Running at about 4,500 rpm, this gear takes the first reduction behind a servo's motor and turns on a fixed 2 mm steel pin. Heights are from its wheel's underside: a brass 14-tooth pinion (module 0.3, 20°, shift +0.3) at 9.6 mm centres drives it 3.57:1 and covers the height from -0.6 to 1.6 mm, and it must drive a 43-tooth wheel (module 0.35, 25°) that turns on the same axis as that pinion, 1.8 to 3.8 mm up. It rests on a fixed boss of 2.2 mm radius whose top is at 0.7 mm, has a floor 0.3 mm beneath it and another gear's hub resting on it at 3.8 mm, and passes 0.026 N m at stall; 30,000 a year.

Only 3.8 mm of height is free for two sets of teeth, so the wheel is recessed over the boss instead of standing on top of it. The recess is 0.7 mm deep and at least 0.2 mm clear of the boss all round, and 0.8 mm of wheel remains above it.

The wheel has 50 teeth on a 1.5 mm face, the pinion 12 teeth directly on top. Its load is 0.026 N m / 2.09 mm = 12 N on a 2 mm face.

Both are one moulding in PA6-GF30, with the teeth in the same half of the mould so that they run true to each other. The roots are fully rounded. Between the small pinion's roots and the bore about 0.7 mm remains, the thinnest section.

The bore is reamed to 2.02 mm, 0.02 mm over the pin, and is 3.1 mm long. A lead-in at its mouth guides it onto the pin.

The part in build123d (millimetres):

```python
"""First gear, recessed over the fixed boss that it rests on; drawn about its own axis, with the wheel's underside, the brief's zero for heights, at z = 24.3"""

import math
from collections import namedtuple
from build123d import *

Stage = namedtuple("Stage", "module pressure_angle pinion wheel centres shift backlash")
PIN_CENTRES, OUTPUT_CENTRES = 9.6, 11
STAGES = [Stage(0.3, 20, 14, 50, PIN_CENTRES, 0.3, 0.045), Stage(0.35, 25, 12, 43, PIN_CENTRES, 0.2, 0.035),
          Stage(0.5, 25, 10, 28, PIN_CENTRES, 0.2, 0.045), Stage(0.6, 25, 10, 26, OUTPUT_CENTRES, 0.2, 0.04)]
PINION_TOPPING, FLANK_DEPTH = 0.05, 1.95  # in modules: taken off the pinions' tips for a broad land, and from the full tip to the round root
WHEEL_Z = [(24.3, 25.8), (26.1, 28.1), (33.8, 36.8), (28.5, 33.5)]  # faces of each stage's wheel
PIN_D = 2
PIN_BORE = PIN_D + 0.02
PIN_BOSS_R, LEAD_IN = 2.2, 0.3
CENTRE_BOSS_TOP = 25
UP = (Align.CENTER, Align.CENTER, Align.MIN)


def level(z):
    return Plane.XY.offset(z)


def polar(r, degrees):
    return r * math.cos(math.radians(degrees)), r * math.sin(math.radians(degrees))


def involute(angle):
    return math.tan(angle) - angle


def wheel_shift(stage):
    """The profile shift at which a stage's wheel meshes at its centres."""
    pressure, teeth = math.radians(stage.pressure_angle), stage.pinion + stage.wheel
    working = math.acos(stage.module * teeth / 2 * math.cos(pressure) / stage.centres)
    return (involute(working) - involute(pressure)) * teeth / 2 / math.tan(pressure) - stage.shift


def tip_radius(stage, teeth, shift):
    return stage.module * (teeth / 2 + 1 + shift)


def gear_outline(stage, teeth, shift, topping=0.0):
    """Involute spur teeth with fully rounded roots; one tooth points along +x."""
    module, pressure, full = stage.module, math.radians(stage.pressure_angle), tip_radius(stage, teeth, shift)
    base, tip = module * teeth / 2 * math.cos(pressure), full - topping * module
    start = max(base, full - FLANK_DEPTH * module)
    thickness = math.pi / 2 + 2 * shift * math.tan(pressure) - stage.backlash / module / 2
    slope = lambda r: math.acos(min(base / r, 1))
    half = lambda r: math.degrees(thickness / teeth + involute(pressure) - involute(slope(r)))
    flank = [polar(r, half(r) - 180 / teeth) for r in (start + (tip + 0.02 - start) * part for part in (0, 0.15, 0.4, 0.7, 1))]
    with BuildSketch(mode=Mode.PRIVATE) as gap:
        with BuildLine():
            for side in (-1, 1):
                points = [(x, side * y) for x, y in flank]
                ThreePointArc(*points[:3])
                ThreePointArc(*points[2:])
                Line(points[-1], (tip + module, 0))
            TangentArc(flank[0], (flank[0][0], -flank[0][1]), tangent=polar(-1, half(start) - 180 / teeth - math.degrees(slope(start))))
        make_face()
    with BuildSketch(mode=Mode.PRIVATE) as outline:
        Circle(tip)
        with PolarLocations(0, teeth, 180 / teeth):
            add(gap.sketch, mode=Mode.SUBTRACT)
    return outline.sketch


def pinion_outline(number):
    stage = STAGES[number]
    return gear_outline(stage, stage.pinion, stage.shift, PINION_TOPPING)


def wheel_outline(number):
    stage = STAGES[number]
    return gear_outline(stage, stage.wheel, wheel_shift(stage))


def pin_hole(d, depth):
    """A seat or bore for a gear pin, with its lead-in; it rises from z = 0."""
    with BuildPart(mode=Mode.PRIVATE) as hole:
        Cylinder(d / 2, depth, align=UP)
        Cone(d / 2 + LEAD_IN, d / 2, LEAD_IN, align=UP)
    return hole.part


(low, high), top = WHEEL_Z[0], WHEEL_Z[1][1]
with BuildPart() as gear:
    extrude(level(low) * wheel_outline(0), amount=high - low)
    extrude(level(high) * pinion_outline(1), amount=top - high)
    with Locations((0, 0, low)):
        Cone(PIN_BOSS_R + 0.5, PIN_BOSS_R + 0.2, CENTRE_BOSS_TOP - low, align=UP, mode=Mode.SUBTRACT)
    with Locations((0, 0, CENTRE_BOSS_TOP)):
        add(pin_hole(PIN_BORE, top - CENTRE_BOSS_TOP), mode=Mode.SUBTRACT)

result = gear.part
```
